In two gear trains of a robot's wrist, this shaft takes torque from a wheel and passes it to the last wheel of the train. It runs between two taper bearings of 20 bore whose inner faces stand 52.4 apart, including a 0.4 shim at the cover end. From the floor-side face, the last wheel's teeth lie at 2 to 30: module 3, 20°, profile shift -0.3, with 82 teeth at a centre distance of 147 in one train and 66 at 123 in the other. The incoming wheel has a 32 bore with a keyway 10 wide and lies at 32 to 51. Torque peaks at 440 N m in both directions, in oil, and the mesh may have only 0.02 of backlash. The shop can't grind teeth, but a gear shop can. We use 800 a year.

With 440 N m at a pitch radius of 24 mm, the teeth carry 18 kN. Over 28 mm of face at module 3 that is 218 MPa before the form factor, so they need a hard case on a tough core: 16MnCr5, turned, hobbed and case-hardened. The shop grinds the seats, and the gear shop grinds the flanks.

I cut the pinion from the shaft itself. It has 16 teeth with a shift of +0.3, which matches both wheels' centre distances and thickens the roots.

A key alone would work loose under reversing load and add play. The wheel's seat is therefore 32.09, a heavy press fit meant to carry the peak torque by itself. The key can't stand in for it at the peak: between its round ends it bears on the wheel over 8 x 3 mm, and 440 N m at a radius of 16 mm would press that flank at 1150 MPa. At 350 MPa, a fair limit for a steel key, it holds about 130 N m. A 40 collar, 2 wide, stops the wheel and keeps it clear of the last wheel. Journals of 20 mm, 14 long, finish both ends.

CAD program (CadQuery, mm):

```python
"""Second pinion shaft."""

import math
import cadquery as cq

RING_GRIP = 0.01
LEAD = 0.5  # lead-in chamfer


def polar(r, angle):
    return r * math.cos(math.radians(angle)), r * math.sin(math.radians(angle))


def step(d, start, end, ends, edge=LEAD):
    """One cylindrical step of the shaft, chamfered at the selected ends."""
    return cq.Workplane("XY", origin=(0, 0, start)).circle(d / 2).extrude(end - start).faces(ends).chamfer(edge)


def gear(module, teeth, shift, backlash, span):
    """Involute spur teeth, 20 degrees."""
    r = module * teeth / 2
    tip = round(2 * (r + module * (1 + shift)), 2)
    angle = math.radians(20)
    base, root = r * math.cos(angle), r - module * (1.25 - shift)
    involute = lambda a: math.tan(a) - a
    thick = (module * (math.pi / 2 + 2 * shift * math.tan(angle)) - backlash) / (2 * r) + involute(angle)
    half = lambda r: math.degrees(thick - involute(math.acos(min(base / r, 1))))
    low, high, pitch = max(base, root), tip / 2, 360 / teeth
    middle = (low + high) / 2
    on = lambda r, side, tooth: polar(r, tooth * pitch + side * half(r))

    profile = cq.Workplane("XY", origin=(0, 0, span[0])).moveTo(*on(root, -1, 0))
    for k in range(teeth):
        if k > 0:
            profile = profile.lineTo(*on(root, -1, k))
        profile = (
            profile.lineTo(*on(low, -1, k))
            .threePointArc(on(middle, -1, k), on(high, -1, k))
            .lineTo(*on(high, 1, k))
            .threePointArc(on(middle, 1, k), on(low, 1, k))
            .lineTo(*on(root, 1, k))
        )
    # the envelope stands 1 mm clear of the tips, so that only its cones trim the teeth
    envelope = step(tip + 2, *span, "|Z", LEAD + 1)
    return profile.close().extrude(span[1] - span[0]).intersect(envelope)


SLOW_MESH = 0.01  # off the gear's tooth
GEAR_ROOM = 52
SECOND_WHEEL_SPAN = (32, 51)
SECOND_PINION_SPAN = (2, 30)
SECOND_SEAT = 32
SECOND_PRESS = 0.09  # this fit alone carries the peak torque; the wheel goes on warm, and its flanks are ground on the shaft

# DIN 6885 A
KEY_WIDTH, KEY_LENGTH = 10, 18
KEY_DEPTH = 5  # in the shaft

CLUSTER_BORE, JOURNAL_LENGTH = 20, 14
JOURNAL = CLUSTER_BORE + RING_GRIP
SECOND_KEY_AT = 42

shaft = (
    gear(3, 16, 0.3, SLOW_MESH, SECOND_PINION_SPAN)
    .union(step(28, 0, SECOND_PINION_SPAN[0], "<Z"))
    .union(step(JOURNAL, -JOURNAL_LENGTH, 0, "<Z"))
    .union(step(40, SECOND_PINION_SPAN[1], SECOND_WHEEL_SPAN[0], ">Z"))
    .union(step(SECOND_SEAT + SECOND_PRESS, SECOND_WHEEL_SPAN[0], GEAR_ROOM, ">Z"))
    .union(step(JOURNAL, GEAR_ROOM, GEAR_ROOM + JOURNAL_LENGTH, ">Z"))
)

keyseat = (
    cq.Workplane("YZ", origin=(SECOND_SEAT / 2 - KEY_DEPTH, 0, SECOND_KEY_AT))
    .slot2D(KEY_LENGTH, KEY_WIDTH, 90)
    .extrude(KEY_DEPTH + 1)
)

result = shaft.cut(keyseat)
```
